A posable display hand tilts and bends on a ball at the end of its forearm. This part sits inside the ball, gives the tilt axis and carries the bend axle across it. Datum: the ball's centre, with x running from the palm side to the back.

- Ball: printed nylon, painted blue, 41 mm across, with a blind bore along x, 10.2 mm in diameter. It is open on the palm side and ends at x = +14.25 mm. The axle crosses the ball in a slot, 5.5 mm wide along x, in which it rocks as the hand tilts.
- Axle: steel, 5 mm in diameter, crossing x at right angles through the centre. It turns 60° each way in this part and is fitted after it.
- This part turns with the axle in the ball, 30° one way and 20° the other.
- Load: 22 N across the axle, from 2 kg on the palm and the hand's own weight.
- The ball must look whole on its open side at every tilt.
- No lubricant; dry rooms.
- 200 a year.

The part is a plain bearing twice over: its outside turns in nylon and a steel axle turns in it, both dry and slow. Acetal slides well on both and turns cleanly from rod.

The body is 10 mm in diameter, which leaves 0.1 mm all round in the bore. It ends at x = +14 mm, 0.25 mm short of the bore's floor, so it never bottoms before the axle's hole lines up. A 0.5 mm chamfer leads it in.

The cross bore is 5.1 mm, drilled and reamed. It leaves 2.45 mm of wall on each side, and 22 N over 5 × 10 mm is only 0.4 MPa. The axle passing through also keeps the barrel in the ball, so it needs no other fixing.

The open end is a dome of 20.5 mm radius about the ball's centre. As the barrel turns about x, the dome stays flush with the ball at every tilt. The rod is blue to match the ball's paint, as natural acetal would show as a white spot.

The model, in CadQuery:

```python
"""Wrist barrel. The tilting barrel, along x; its domed end closes the ball, and the axle passes across it."""

import math
import cadquery as cq

WRIST_BALL = 20.5
AXLE_RUN = 5.1
BARREL_D = 10
BARREL_BACK = 14
BARREL_CHAMFER = 0.5


def on_pin(radius, y0, y1):
    """A round along y."""
    return cq.Workplane("XZ", origin=(0, max(y0, y1), 0)).circle(radius).extrude(abs(y1 - y0))


r = BARREL_D / 2
shoulder = -math.sqrt(WRIST_BALL ** 2 - r ** 2)
half_angle = math.asin(r / WRIST_BALL) / 2

result = (
    cq.Workplane("XY")
    .moveTo(-WRIST_BALL, 0)
    .lineTo(BARREL_BACK, 0)
    .lineTo(BARREL_BACK, r - BARREL_CHAMFER)
    .lineTo(BARREL_BACK - BARREL_CHAMFER, r)
    .lineTo(shoulder, r)
    .threePointArc(
        (-WRIST_BALL * math.cos(half_angle), WRIST_BALL * math.sin(half_angle)),
        (-WRIST_BALL, 0),
    )
    .close()
    .revolve(360, (0, 0, 0), (1, 0, 0))
    .cut(on_pin(AXLE_RUN / 2, -BARREL_D, BARREL_D))
)
```
